A drive shaft in a robot's wrist has to turn a reducer that stands at right angles to it, at equal speed. Wanted is the gear on the reducer's side. Distances run along its axis from the point where the two axes cross.

- The mate: straight bevel, module 4, 20 teeth, 25° pressure angle.
- Two 25 x 42 x 9 angular contact bearings lie from 50 to 68 mm, in a separate holder.
- The reducer's input stem, with a 14-tooth involute spline of module 1, stands from 49 to 73 mm. There it steps up to a neck 22 mm across, and the reducer's gears begin at 74.
- Other gears turn within 30 mm of the crossing point. The room is 96 mm across.
- The mesh must be adjustable by 0.3 mm either way at assembly, without end play.
- 48 N m at peak, reversing; 1,800 rpm; in grease.
- 400 a year.

Equal speed at a right angle makes this a mitre gear with the mate's 20 teeth. They start 33 mm from the crossing point, 3 clear of the gears inside, and the rim is 84 mm across. That gives about 12.7 mm of working face, and at a mean 37.5 mm radius the teeth carry 48 / 0.0375 = 1.3 kN.

The shank is ground to 25 mm for the bearings and splined inside over 23 of the stem's 24 mm. At the circlip's groove nearly 4 mm of wall remains, which sees about 23 MPa in torsion.

A 29 mm shoulder ends at 49.5 mm, half a millimetre short of the bearings. The shim in that gap sets the mesh, and a second under the circlip takes up the end play.

Shank and spline end at 72 mm, 1 mm short of the stem's neck. At 73 mm the shank would stand hard against the neck, and the gear couldn't be set the 0.3 mm outward that the mesh may need. Now 0.7 mm is left to the neck at the outermost setting.

Turned from 16MnCr5, the gear has its gaps milled one by one. It is then case-hardened, ground on its seat and lapped with its mate at a gear works.

CAD program (build123d, mm):

```python
"""Crown bevel."""

from collections import namedtuple
from math import acos, atan2, cos, hypot, pi, radians, sin, sqrt, tan
from build123d import *

LEAD_IN = 0.8
EDGE = 0.5
TIGHT = 0.012
THREAD_PITCH = {4: 0.7, 5: 0.8, 6: 1, 8: 1.25, 10: 1.5, 12: 1.75, 16: 2, 20: 2.5, 24: 3}


def spaced(count, first=0):
    return [first + 360 * k / count for k in range(count)]


BEARINGS = {"61826": (130, 165, 18), "NCF2924": (120, 165, 27), "32016": (80, 125, 29), "32010": (50, 80, 20), "61916": (80, 110, 16),
            "NCF2913": (65, 90, 16), "61910": (50, 72, 12), "6010": (50, 80, 16), "7905": (25, 42, 9), "7005": (25, 47, 12), "6003": (17, 35, 10),
            "61811": (55, 72, 9), "61707": (35, 44, 5), "61703": (17, 23, 4)}
SHIMS = {"Elbow shim": (80.2, 94, 1), "Neck bevel shim": (50.2, 58, 0.5), "Bevel shim": (25.1, 30, 0.5)}
CIRCLIPS = {17: (16.2, 1, 21), 25: (23.9, 1.2, 30), 50: (47, 2, 57), 65: (62, 2.5, 71), 80: (76.5, 2.5, 90),
            35: (37, 1.5, 30), 47: (49.5, 1.75, 41)}  # groove, thickness, free edge
J1_PINION_TEETH, CENTRE_TEETH = (3, 22), (3, 120)
PINION_TEETH, WHEEL_TEETH, CHEEK_TEETH = (2, 50), (2, 100), (2, 32)
J4_PINION_TEETH, J4_WHEEL_TEETH = (2, 44), (2, 106)
SPUR_PAIRS = {"J4": (J4_PINION_TEETH, J4_WHEEL_TEETH), "J5": (PINION_TEETH, WHEEL_TEETH)}
LARGE_TEETH, SMALL_TEETH = (4, 20), (4, 14)
J4_SPLINE, J5_SPLINE, J6_SPLINE = (1, 52), (1, 30), (1, 14)
SPLINE_ANGLE, BEVEL_ANGLE, BEVEL_TIP = 25, 25, 0.8
MESHES = {(J1_PINION_TEETH, CENTRE_TEETH): 0.24, SPUR_PAIRS["J4"]: 0.16, SPUR_PAIRS["J5"]: 0.16, (CHEEK_TEETH,): 0.12, (LARGE_TEETH,): 0.16, (SMALL_TEETH,): 0.16}
THINNED = {gear: backlash / 2 for gears, backlash in MESHES.items() for gear in gears} | dict.fromkeys((J4_SPLINE, J5_SPLINE, J6_SPLINE), 0.05)


def belt(circles):
    """The outline drawn anticlockwise round circles (x, y, r); a negative radius is a hollow."""
    lines = []
    for (x1, y1, r1), (x2, y2, r2) in zip(circles, circles[1:] + circles[:1]):
        a = atan2(y2 - y1, x2 - x1) - acos((r1 - r2) / hypot(x2 - x1, y2 - y1))
        lines.append((Vector(x1 + r1 * cos(a), y1 + r1 * sin(a)), Vector(x2 + r2 * cos(a), y2 + r2 * sin(a))))
    edges = []
    for (a, b), (c, _) in zip(lines, lines[1:] + lines[:1]):
        edges += [Edge.make_line(a, b), Edge.make_tangent_arc(b, (b - a).normalized(), c)]
    return Face(Wire(edges))


Land = namedtuple("Land", "name place size keep rise", defaults=(0, 10))  # a flat face, round or (x, y), about a spigot of diameter keep
Bore = namedtuple("Bore", "name place d depth fit honed", defaults=(True, False))
Pocket = namedtuple("Pocket", "name place length width depth")  # round-ended, along x
Groove = namedtuple("Groove", "name place d width rim", defaults=(0,))  # under the place; with rim, cut from outside in to d
Countersunk = namedtuple("Countersunk", "name places d")
Tapped = namedtuple("Tapped", "name places d depth")


def removed(f):
    """The metal that one machined feature takes away."""
    def plug(place, d, z0, z1):
        return place * Solid.make_cylinder(d / 2, z1 - z0, Plane.XY.offset(z0))

    def hoop(points):
        return f.place * Solid.revolve(Face(Wire.make_polygon([(d / 2, 0, z) for d, z in points])), 360, Axis.Z)

    match f:
        case Land(size=(x, y)):
            return [f.place * Solid.make_box(x, y, f.rise, Plane((-x / 2, -y / 2, 0)))]
        case Land(keep=0):
            return [plug(f.place, f.size, 0, f.rise)]
        case Land():
            return [hoop([(f.keep, 0), (f.size, 0), (f.size, f.rise + 1), (f.keep - 2 * LEAD_IN - 2, f.rise + 1), (f.keep, f.rise - LEAD_IN)])]
        case Bore(fit=True):
            return [hoop([(0, -f.depth), (f.d, -f.depth), (f.d, -LEAD_IN), (f.d + 2 * LEAD_IN, 0), (0, 0)])]
        case Bore():
            return [plug(f.place, f.d, -f.depth, 0)]
        case Pocket():
            ends = [(s * (f.length - f.width) / 2, 0, f.width / 2) for s in (1, -1)]
            return [f.place * Solid.extrude(belt(ends), (0, 0, -f.depth))]
        case Groove():
            return [hoop([(f.d, 0), (f.rim, 0), (f.rim, -f.width), (f.d, -f.width)])]
        case Countersunk():
            return [p * Solid.make_cone(1, f.d / 2, f.d / 2 - 1, Plane.XY.offset(1 - f.d / 2)) for p in f.places]
        case Tapped():
            pitch = THREAD_PITCH[f.d]
            hole = plug(Pos(), f.d, -f.depth, 0).fuse(plug(Pos(), f.d - pitch, -f.depth - 2 * pitch, -f.depth))
            return [p * hole for p in f.places]
    return [plug(p, f.d, -f.depth, 0) for p in f.places]


def machine(features):
    """Cuts the features into the part that is being built."""
    add([cut for feature in features for cut in removed(feature)], mode=Mode.SUBTRACT, clean=False)


Turned = namedtuple("Turned", "start outside inside", defaults=((),))


def stepped(start, steps, inside=False, edge=EDGE):
    """Points (diameter, z) along turned steps, with the ends and the outer shoulders chamfered."""
    points, s = [], -1 if inside else 1
    for k, (d, end) in enumerate(steps):
        before, after = (d > 0 and all(not inside and d - other > 2 * edge for other, _ in rest) for rest in (steps[:k], steps[k + 1:]))
        points += [(d - 2 * s * edge, start), (d, start + edge)] if before else [(d, start)]
        points += [(d, end - edge), (d - 2 * s * edge, end)] if after else [(d, end)]
        start = end
    return points


def turned(t, outside=None):
    """The half section of a turned piece, in the XZ plane."""
    inside = stepped(t.start, t.inside or [(0, t.outside[-1][1])], True)
    return Face(Wire.make_polygon([(d / 2, 0, z) for d, z in (outside or stepped(t.start, t.outside)) + inside[::-1]]))


def clip_groove(d, z):
    """A DIN 471 groove whose clip lies from z upward."""
    root, thick, _ = CIRCLIPS[d]
    return Groove("circlip groove", Pos(0, 0, z + thick + 0.05), root, thick + 0.1, d + 1)


def flank(module, teeth, angle, backlash, radii):
    """Points (radius, angle from the tooth's middle) on an involute flank."""
    base = module * teeth / 2 * cos(radians(angle))
    half = (pi / 2 - backlash / module) / teeth + tan(radians(angle)) - radians(angle)
    return [(r, half - tan(a := acos(min(base / r, 1))) + a) for r in radii]


def polar(r, a):
    return Vector(r * cos(a), r * sin(a))


def spline_minor(spline):
    return spline[0] * (spline[1] - 1.5)


def spline_corners(spline):
    """The corners of the broached hole that takes an involute spline."""
    module, teeth = spline
    side = flank(module, teeth, SPLINE_ANGLE, 0, [module * (teeth / 2 + k) for k in (-0.85, -0.4, 0.1, 0.6, 1.1)])
    return [tuple(polar(r, radians(a) + s * b))[:2] for a in spaced(teeth) for s in (-1, 1) for r, b in side[::-s]]


def spline_hole(spline, z):
    return Face(Wire.make_polygon([(x, y, z) for x, y in spline_corners(spline)]))


def bevel_cone(gear, height):
    """(diameter, z) on a mitre gear's back cone, so many modules above the pitch line. The apex is at z = 0."""
    module, teeth = gear
    return module * (teeth + height * sqrt(2)), module * (teeth / 2 - height / sqrt(2))


def bevel_outside(gear, t, edge=EDGE):
    """A mitre gear's blank: the face cone, a short rim, then its turned steps."""
    d, z = bevel_cone(gear, BEVEL_TIP)
    return [(d * t.start / z, t.start), (t.outside[0][0], z * t.outside[0][0] / d), *stepped(t.start, t.outside, edge=edge)[2:]]


def bevel_flank(gear):
    """Root, middle and tip of one flank on the back cone, for the gap that lies on +x."""
    module, teeth = gear
    back = module * teeth / sqrt(2)
    side = flank(module, teeth * sqrt(2), BEVEL_ANGLE, THINNED[gear], [back + module * k for k in (-1, 0, 1.2)])
    flat = [polar(r, pi / (teeth * sqrt(2)) - a) for r, a in side]
    return [Vector(p.X / sqrt(2), p.Y, module * teeth - p.X / sqrt(2)) for p in flat]


def bevel_gaps(gear):
    """The tooth gaps of a straight mitre gear; they run toward the apex."""
    ends = []
    for k in (0.6, 1.2):
        left = [p * k for p in bevel_flank(gear)]
        right = [Vector(p.X, -p.Y, p.Z) for p in left[::-1]]
        ends.append(Wire([Edge.make_three_point_arc(*left), Edge.make_line(left[2], right[0]), Edge.make_three_point_arc(*right), Edge.make_line(right[2], left[0])]))
    gap = Solid.make_loft(ends, ruled=True)
    return [Rot(0, 0, a) * gap for a in spaced(gear[1])]


Mitre = namedtuple("Mitre", "blank teeth spline cuts")
CROWN_BEARINGS = 50
SHIM = SHIMS["Bevel shim"][2]
BEARING_PAIR = 2 * BEARINGS["7905"][2]
# The shank ends 1 short of the stem's neck at 73, so that the shim can set the gear outward.
CROWN_BEVEL = Mitre(Turned(33, [(84, 45), (29, CROWN_BEARINGS - SHIM), (25 + TIGHT, 72)], [(18, 49), (spline_minor(J6_SPLINE), 72)]),
                    LARGE_TEETH, (J6_SPLINE, 49, 72), [clip_groove(25, CROWN_BEARINGS + BEARING_PAIR + SHIM)])
g = CROWN_BEVEL

with BuildPart() as p:
    revolve(turned(g.blank, bevel_outside(g.teeth, g.blank)), Axis.Z)
    machine(g.cuts)
    add(bevel_gaps(g.teeth), mode=Mode.SUBTRACT, clean=False)
    if g.spline:
        spline, z0, z1 = g.spline
        extrude(spline_hole(spline, z0), z1 - z0, dir=(0, 0, 1), mode=Mode.SUBTRACT, clean=False)

result = p.part
```
